A drone of 14 kg stands on two carbon skid tubes, 12.7 mm across. Six soft feet, three on each tube, are to keep the tubes and their joints off concrete and roof tiles. The leg joints on the tube reach 11 mm below its axis and must not touch the ground. Between two joints there is 141 mm of free tube. At rest a foot carries about 23 N; in a 10 g landing, about 225 N. They get wet and scuffed, and must not creep along the tube. We need 360 a year.

A foot has to be soft, light and cheap, so it is a plain sleeve of foam. At 36 mm across it holds the tube's axis 18 mm up, which leaves 7 mm to crush before a leg joint touches. At 76 mm long it spreads the landing load and still fits between the joints with room to glue.

The bore is 12.2 mm, half a millimetre under the tube, so the foam grips all round while the contact cement sets, and doesn't creep later.

Extruded foam tube is sawn to length, then the ends and grooves are turned; no mould is needed. The ends have 2.5 mm chamfers, so that they don't catch and peel. Three grooves, 4 mm wide and 1.5 mm deep, divide the surface into four ribs.

CAD program (CadQuery, mm):

```python
"""Skid sleeve. Four ribs of foam, along z."""

import cadquery as cq

SLEEVE_D = 36
SLEEVE_L = 76
SLEEVE_BORE = 12.2
SLEEVE_EDGE, SLEEVE_GROOVES, SLEEVE_GROOVE_W, SLEEVE_GROOVE_D = 2.5, (-18, 0, 18), 4, 33

rim = SLEEVE_D / 2
sleeve = (
    cq.Workplane("XY")
    .cylinder(SLEEVE_L, rim)
    .faces("|Z")
    .edges()
    .chamfer(SLEEVE_EDGE)
    .faces(">Z")
    .workplane()
    .hole(SLEEVE_BORE)
)
grooves = (
    cq.Workplane("XZ")
    .pushPoints([(rim, z) for z in SLEEVE_GROOVES])
    .rect(SLEEVE_D - SLEEVE_GROOVE_D, SLEEVE_GROOVE_W)
    .revolve(360, (0, 0, 0), (0, 1, 0))
)

result = sleeve.cut(grooves)
```
